- Datum: the pole's rotor axis, X forward, Y outward to the pole's end, Z sideways from the middle.
- Closes the top or bottom of an insulating switch pole, lets one cable terminal out, lets arc gas escape away from the operator, and carries a mounting foot.
- Case: side walls 31 mm apart inside and 35 mm outside, with the next pole close beside them. They end at Y = 44, and beyond Y = 34 they reach back only to X = -21.5. A partition stands in front at X = 30. Pegs 4.6 mm across and 2.5 long stand on them at X = -17 on one side and X = 17 on the other, Y = 41.
- Sleeves 9.8 mm across cross the pole at X = ±11, Y = 35.
- Terminal: live bar 20 x 2.5 mm, front face X = 6, centred on Z.
- Foot: steel strip 12.8 x 1.5 mm lying on the plane X = -29.5, centred at Z = 9 or -9. One 3.5 x 13 tapping screw holds it, at Y = 40 or 45.
- The foot brings about 30 N, in any direction.
- Needed: 180,000 a year.

The same block has to serve at either end of a pole and with the foot on either side, so I make it symmetrical about Z = 0. Peg holes of 4.8 mm are in both sides at X = ±17, and there are four screw holes, of which a foot uses one.

It is a hollow box injection moulded in flame-retardant PA6-GF30, with about 2 mm of wall. Two saddles, 10.2 mm wide at the top, clear the sleeves.

The terminal passes through a collar about 9 mm long, with a slot of 20.3 x 2.8 mm at its inner end, which guides the bar. Behind the terminal, three slots of 16 x 1.8 mm let the arc gas out at the end of the pole, away from the front.

One screw alone would let the foot swing. A rib 4.9 mm wide and 1.5 mm high lies 0.15 mm from the foot's edge and keeps it straight within about 2°, with the screw at Y = 40 or 45. For the outer screw the rib runs on to the end of the block at Y = 50: if it ended at Y = 46, only 1 mm past that screw, the foot could swing about 6° toward the middle. The screw holes are 2.9 mm in deep bosses, so the tapping screw holds over some 11 mm.

CAD program (CadQuery, mm):

```python
"""Terminal block. Closes one end of a pole, guides its terminal, vents the arc and carries a foot."""

import cadquery as cq

WALL, DRAFT, PLAY = 2, 0.6, 0.2
POLE_W = 35
SIDE = POLE_W / 2
FLOOR = SIDE - WALL
BODY_H = 44
NOTCH_X = -21.5
NOTCH_Y = 34
CHAMBER_X = 30
TIE = (-11, 35)
SLEEVE_D = 9.8
PEG = (-17, 41)
PEG_D = 4.6
CAP_H, CAP_BACK, CAP_HOLE, CAP_HOLE_D = 50, -29.5, (-25, 39), 4.5
CAP_KEYS, CAP_RECESS, GAS_VENT_X = ((-21.9, -15), (0, 16)), (-27, -22.6, 44.8, 48.2), (-13, -9, -5)
FOOT_T = 1.5
FOOT_W = 12.8
FOOT_Z = 9
FOOT_SCREW_Y = (40, 45)
TAPPING_L = 13  # length of the foot's screw
BAR_T = 2.5
BAR_W = 20
TERMINAL_X = 6
TERMINAL_BEND = (27.8, 41)


def rect(plane, x0, x1, y0, y1):
    """A rectangle between two corners, ready to extrude."""
    return plane.moveTo((x0 + x1) / 2, (y0 + y1) / 2).rect(x1 - x0, y1 - y0)


def cap_room():
    x0, x1 = CAP_BACK + WALL, CHAMBER_X - PLAY - WALL
    sketch = cq.Sketch().rect(2 * (FLOOR - WALL), x1 - x0).vertices().fillet(0.8)
    return (
        cq.Workplane("ZX", origin=((x0 + x1) / 2, low, 0))
        .placeSketch(sketch)
        .extrude(roof - low, taper=DRAFT)
    )


def cap_screw_holes():
    return (
        cq.Workplane("YZ", origin=(CAP_BACK - 1, 0, 0))
        .pushPoints([(y, z) for y in FOOT_SCREW_Y for z in (FOOT_Z, -FOOT_Z)])
        .circle(2.9 / 2)
        .extrude(TAPPING_L + 0.1, taper=DRAFT)
    )


half, low, front, roof, saddle = FLOOR - 0.1, NOTCH_Y + PLAY, CHAMBER_X - PLAY, CAP_H - WALL, SLEEVE_D / 2 + PLAY

block = rect(cq.Workplane("XY"), CAP_BACK, front, low, CAP_H).extrude(half, both=True)
ear = [
    (CAP_BACK, low),
    (NOTCH_X - 2, low),
    (NOTCH_X - PLAY, low + 1.8),
    (NOTCH_X - PLAY, BODY_H + 0.3),
    (CAP_BACK + WALL, BODY_H + 0.3),
    (CAP_BACK + WALL, CAP_H),
    (CAP_BACK, CAP_H),
]
block = block.union(cq.Workplane("XY").polyline(ear).close().extrude(SIDE - 0.1, both=True))
for x0, x1 in CAP_KEYS:
    block = block.union(rect(cq.Workplane("XY"), x0, x1, CAP_H - 3.5, CAP_H).extrude(SIDE - 0.6, both=True))
block = block.cut(cap_room())
block = block.cut(
    cq.Workplane("XY")
    .polyline([(front, low), (front + 1, low), (front + 1, CAP_H), (front - 0.25, CAP_H)])
    .close()
    .extrude(SIDE, both=True)
)

# Saddles over the sleeves that cross the pole
tie_saddle = (
    cq.Workplane("XY", origin=(0, 0, -SIDE))
    .polyline([
        (-saddle - 0.1, low - 1),
        (saddle + 0.1, low - 1),
        (saddle, TIE[1] + saddle),
        (-saddle, TIE[1] + saddle),
    ])
    .close()
    .extrude(2 * SIDE)
    .edges("|Z and >Y")
    .fillet(4.9)
)
for x in (TIE[0], -TIE[0]):
    block = block.cut(tie_saddle.translate((x, 0, 0)))

# Collar round the terminal and vents behind it
collar = rect(
    cq.Workplane("XZ", origin=(0, roof, 0)),
    TERMINAL_X - BAR_T - 3.2, TERMINAL_X + 1.8, -half + 1, half - 1,
).extrude(roof - TERMINAL_BEND[1] - 0.1, taper=DRAFT)
bar_slot = rect(
    cq.Workplane("ZX", origin=(0, TERMINAL_BEND[1], 0)),
    -BAR_W / 2 - 0.15, BAR_W / 2 + 0.15, TERMINAL_X - BAR_T - 0.15, TERMINAL_X + 0.15,
).extrude(CAP_H - TERMINAL_BEND[1], taper=DRAFT)
vents = (
    cq.Workplane("ZX", origin=(0, roof, 0))
    .pushPoints([(0, x) for x in GAS_VENT_X])
    .rect(BAR_W - 4, 1.8)
    .extrude(CAP_H - roof, taper=DRAFT)
)
block = block.union(collar).cut(bar_slot).cut(vents)

# Bosses for a foot in either of two heights, and a rib to the block's end that keeps it straight at both
boss = rect(
    cq.Workplane("XZ", origin=(0, roof, 0)),
    CAP_BACK + 1, CAP_BACK + TAPPING_L + PLAY, FOOT_Z - 3.7, half - 1,
).extrude(roof - FOOT_SCREW_Y[0] + 4, taper=DRAFT)
block = block.union(boss).union(boss.mirror("XY"))

bottom = FLOOR - WALL - 0.7
sockets = (
    cq.Workplane("XY", origin=(0, 0, bottom))
    .pushPoints([CAP_HOLE])
    .circle(CAP_HOLE_D / 2)
    .pushPoints([PEG, (-PEG[0], PEG[1])])
    .circle((PEG_D + PLAY) / 2)
)
sockets = rect(sockets, *CAP_RECESS)
sockets = rect(sockets, TERMINAL_X - BAR_T - 1.2, TERMINAL_X, TERMINAL_BEND[1] + 1.3, BODY_H - PLAY)
sockets = sockets.extrude(SIDE - bottom)
block = block.cut(sockets).cut(sockets.mirror("XY"))

key = FOOT_Z - FOOT_W / 2 - 0.15
block = block.union(
    rect(cq.Workplane("YZ", origin=(CAP_BACK - FOOT_T, 0, 0)), low, CAP_H, -key, key).extrude(FOOT_T)
)
block = block.cut(cap_screw_holes())

result = block
```
